One side of a five-scoop litter wheel is a driven rim that meshes with a 20-tooth pinion of module 8 and 20° pressure angle, 560 mm away, at a ratio of 6:1, and takes up to 1,050 N m at 1.6 rpm among water, silt and twigs. From the wheel's axis, a hub with a 90 mm spigot bolts on with five M10 on a 122 mm circle, 6° past each scoop's line, and each scoop bolts on with two M10 at 430 mm radius, 0° and 14° past that line. A sensor with a 27 mm face at 250 mm radius must see five metal passes per turn, fixed guards leave a slot 18 mm wide and 492 mm in radius round the rim, and the shop builds five a year.

The ratio asks for 120 teeth, so the pitch radius is 480 mm and the tips reach 488, 4 mm inside the guard. At this size and speed, teeth laser-cut from plate are accurate enough. They come out in the same cut as the windows and holes, so everything shares one centre.

The tooth force is 1,050 / 0.48 = 2,190 N. On a 10 mm plate the bending stress is 2,190 / (10 × 8 × 0.44) = 62 MPa, well within S235. Each tooth is cut 0.6 mm thin, which leaves play for zinc and dirt.

Five windows leave five spokes, 85 mm wide, which serve as the sensor's targets. The rim between window and tooth root is 80 mm deep, with the scoop bolts at its middle. Window corners have 25 mm radii where spokes meet rim and web. The finished plate is hot-dip galvanised.

CAD program (CadQuery, mm):

```python
"""Gear."""

import math
import cadquery as cq


def sin(degrees):
    return math.sin(math.radians(degrees))


def cos(degrees):
    return math.cos(math.radians(degrees))


def polar(radius, degrees):
    return radius * cos(degrees), radius * sin(degrees)


SIDES = (-1, 1)  # the two flanks of a tooth, or the two bolts of a scoop
CLEAR = {3: 3.4, 4: 4.5, 5: 5.5, 6: 6.6, 8: 9, 10: 11, 12: 13.5}  # ISO 273 clearance holes
SCOOPS = 5
RING_R = 485
BORE_R = 390
GEAR_T = 10
MODULE, GEAR_TEETH, PRESSURE = 8, 120, 20
TOOTH_PLAY = 0.6
SPOKE_W, SPOKE_LEAD, WEB_R, WINDOW_FILLET = 85, 6, 135, 25
BOLT_R = 430
BOLT_SPREAD = 7
FOOT_AT = {-1: -12, 1: 7}
SPIGOT_D = 90
HUB_PCD = 122
WHEEL_TURN = 360 / SCOOPS


def spur_outline(teeth):
    """Involute teeth, each flank two arcs; a tooth points along x."""
    pitch = MODULE * teeth / 2
    base, root, tip = pitch * cos(PRESSURE), pitch - 1.25 * MODULE, pitch + MODULE
    involute = lambda r: math.degrees(math.tan(math.acos(base / r)) - math.acos(base / r))
    half = lambda r: 90 / teeth - math.degrees(TOOTH_PLAY / 2 / pitch) + involute(pitch) - involute(r)
    radii = [root, (root + pitch) / 2, pitch, (pitch + tip) / 2, tip]
    outline = cq.Workplane("XY")
    for k in range(teeth):
        mid = 360 * k / teeth
        rise, fall = [[polar(r, mid + side * half(r)) for r in radii] for side in SIDES]
        outline = outline.moveTo(*rise[0]) if k == 0 else outline.lineTo(*rise[0])
        outline = (
            outline.threePointArc(rise[1], rise[2])
            .threePointArc(rise[3], rise[4])
            .lineTo(*fall[4])
            .threePointArc(fall[3], fall[2])
            .threePointArc(fall[1], fall[0])
        )
    return outline.close()


def wheel_holes(middle):
    return [polar(BOLT_R, WHEEL_TURN * k + middle + side * BOLT_SPREAD) for k in range(SCOOPS) for side in SIDES]


HUB_SCREWS = [polar(HUB_PCD / 2, SPOKE_LEAD + WHEEL_TURN * k) for k in range(SCOOPS)]

windows = cq.Workplane("XY").circle(BORE_R).circle(WEB_R).extrude(GEAR_T)
spoke = cq.Workplane("XY").box(RING_R, SPOKE_W, GEAR_T, centered=(False, True, False))
for k in range(SCOOPS):
    windows = windows.cut(spoke.rotate((0, 0, 0), (0, 0, 1), SPOKE_LEAD + WHEEL_TURN * k))
windows = windows.edges("|Z").fillet(WINDOW_FILLET)

gear = spur_outline(GEAR_TEETH).extrude(GEAR_T).cut(windows)
gear = gear.cut(cq.Workplane("XY").circle(SPIGOT_D / 2 + 0.25).extrude(GEAR_T))
gear = gear.cut(
    cq.Workplane("XY")
    .pushPoints(wheel_holes(FOOT_AT[1]) + HUB_SCREWS)
    .circle(CLEAR[10] / 2)
    .extrude(GEAR_T)
)

result = gear
```
